Four small flip latches hold the finger units on a toy gripper, so 400,000 a year. A child opens and shuts them with a fingernail, and the fingers' outward pull of about 2 N a unit, shared by two latches, must not open them.

Take the hinge line as datum, x outward toward the finger, y up. The bracket offers two open-topped bearings of 2.4 mm bore, whose mouths narrow to 2.04 mm, with outer ends 12.8 mm apart, and between them a channel 6.4 mm wide. The channel's floor is at y = −1.8 and runs out to x = 6.4.

The hand's top face is level with the hinge line. It has an opening 6.6 mm wide from x −18.6 to −15.7. At the opening's outer side is a ledge: its face is at x = −15.85 and its underside at y = −5.5.

Open, the latch should stop at about 30° and stay with the bracket.

Hinge, hook and stop fit in one flat ABS moulding, 6 mm wide, parted in its middle plane. Two 2.2 mm stub pins, 12.4 mm over their ends, snap into the bearings, so it can't get lost.

A leg 1.1 mm thick drops through the hand's opening and ends in a 0.5 mm barb, which clicks under the ledge. The leg's face stands against the ledge, so the finger's outward pull presses the two together. They meet below the hinge line, so the pull also tries to lift the latch: 1 N at 5.5 mm at most, which is 0.35 N at the barb, 15.9 mm from the hinge. The barb holds that, since it comes free only when the leg bends, and that takes several newtons. To pass the ledge the leg bends 0.45 mm over 6 mm: 1.5 × 1.1 × 0.45 / 36 gives about 2% strain, which ABS bears for a few openings at a time, if the leg's root is rounded. Both its corners are, by 0.4 mm. The outer one needs it most: it is stretched as the leg bends inward, and if it were sharp, the leg would crack there with use. Its radius clears the edge of the hand's opening by 0.1 mm.

The inner end runs 4.3 mm past the leg, and its underside is cut up by 1 mm to let a fingernail in. Behind the hinge the tail is shaped to land on the channel's floor at 30°. The gate lies at the tail, away from the leg.

The model, in FreeCAD:

```python
"""Bracket latch. In its profile, x toward the finger and y up, about its cross pin; the tail meets the channel's floor when it is open."""

import FreeCAD as App
import Part
from FreeCAD import Vector
from math import atan2, copysign, cos, radians, sin, sqrt, tan

DRAFT, FINE = tan(radians(1)), tan(radians(0.6))  # walls; ribs, bosses and deep cores
SIDES = (1, -1)
HUB_HALF = 10.5
FLIP_PIVOT, FLIP_PIN, FLIP_PIN_HALF, FLIP_HALF, FLIP_FLOOR, FLIP_OPEN = (30.75, 10.5), 2.2, 6.2, 3, 8.7, 30
FLIP_LEDGE = 15
FLIP_CATCH = 5
FLIP_LEG = 1.1
FLIP_BARB = 0.5


def ring(x, y, r):
    """A node of an outline that wraps round a circle; a plain node is a corner (x, y) or (x, y, fillet)."""
    return (x, y, r, "ring")


def outline(nodes, z=0, inset=0):
    """The lines and arcs through the nodes at height z, moved inward by inset."""
    at, wrap = [complex(*n[:2]) for n in nodes], [n[2] if len(n) == 4 else 0 for n in nodes]
    ways = []
    for a, b, ra, rb in zip(at, at[1:] + at[:1], wrap, wrap[1:] + wrap[:1]):
        lean = (ra - rb) / abs(b - a)
        ways.append((b - a) / abs(b - a) * complex(sqrt(1 - lean * lean), lean))
    corners = []
    for n, p, u, v in zip(nodes, at, ways[-1:] + ways, ways):
        turn = atan2((v / u).imag, (v / u).real)
        if len(n) == 4:
            centre, r = p, n[2] - inset
        else:
            r = copysign(n[2], turn) - inset if len(n) == 3 else 0
            centre = p + u * complex(-tan(turn / 2), 1) * (r + inset)
        points = [centre - 1j * r * u * complex(cos(turn * k), sin(turn * k)) for k in ((0, 0.5, 1) if r else (0,))]
        corners.append([Vector(q.real, q.imag, z) for q in points])
    edges = []
    for c, after in zip(corners, corners[1:] + corners[:1]):
        if len(c) == 3:
            edges.append(Part.Arc(*c).toShape())
        edges.append(Part.LineSegment(c[-1], after[0]).toShape())
    return Part.Wire(edges)


def twin(nodes, half, edge):
    """A pad to both sides of the parting at z = 0, with chamfered edges."""
    far = DRAFT * (half - edge)
    levels = [(-half, far + edge), (edge - half, far), (0, 0), (half - edge, far), (half, far + edge)]
    return Part.makeLoft([outline(nodes, z, inset) for z, inset in levels], True, True)


def peg(d, z0, z1, edge=0.3):
    """A drafted pin with a lead-in at its tip; d at its root."""
    way = Vector(0, 0, copysign(1, z1 - z0))
    length = abs(z1 - z0) - edge
    r = d / 2 - FINE * length
    root = Part.makeCone(d / 2, r, length, Vector(0, 0, z0), way)
    tip = Part.makeCone(r, r - edge, edge, Vector(0, 0, z0) + way * length, way)
    return root.fuse(tip)


y, z = FLIP_PIVOT
face, under, top, catch = FLIP_LEDGE - 0.15 - y, HUB_HALF + 0.2 - z, 2.8, FLIP_CATCH - z
leg = [(face - FLIP_LEG, under, 0.4), (face - FLIP_LEG, catch - 1.3), (face - 0.2, catch - 1.3), (face + FLIP_BARB, catch - 0.3), (face, catch), (face, under, 0.4)]  # its root is rounded on both sides, since it bends
tail = App.Rotation(Vector(0, 0, 1), FLIP_OPEN).multVec(Vector(5.2, FLIP_FLOOR - z, 0))
profile = [(face - 5.4, top, 0.8), (face - 5.4, under + 1), (face - 3, under), *leg, (-3, under), ring(0, 0, 1.5), (tail.x, tail.y), (tail.x, top, 0.8)]

latch = twin(profile, FLIP_HALF, 0.3)
for side in SIDES:
    latch = latch.fuse(peg(FLIP_PIN + 0.06, side * FLIP_HALF, side * FLIP_PIN_HALF))

result = latch.removeSplitter()
Part.show(result)
```
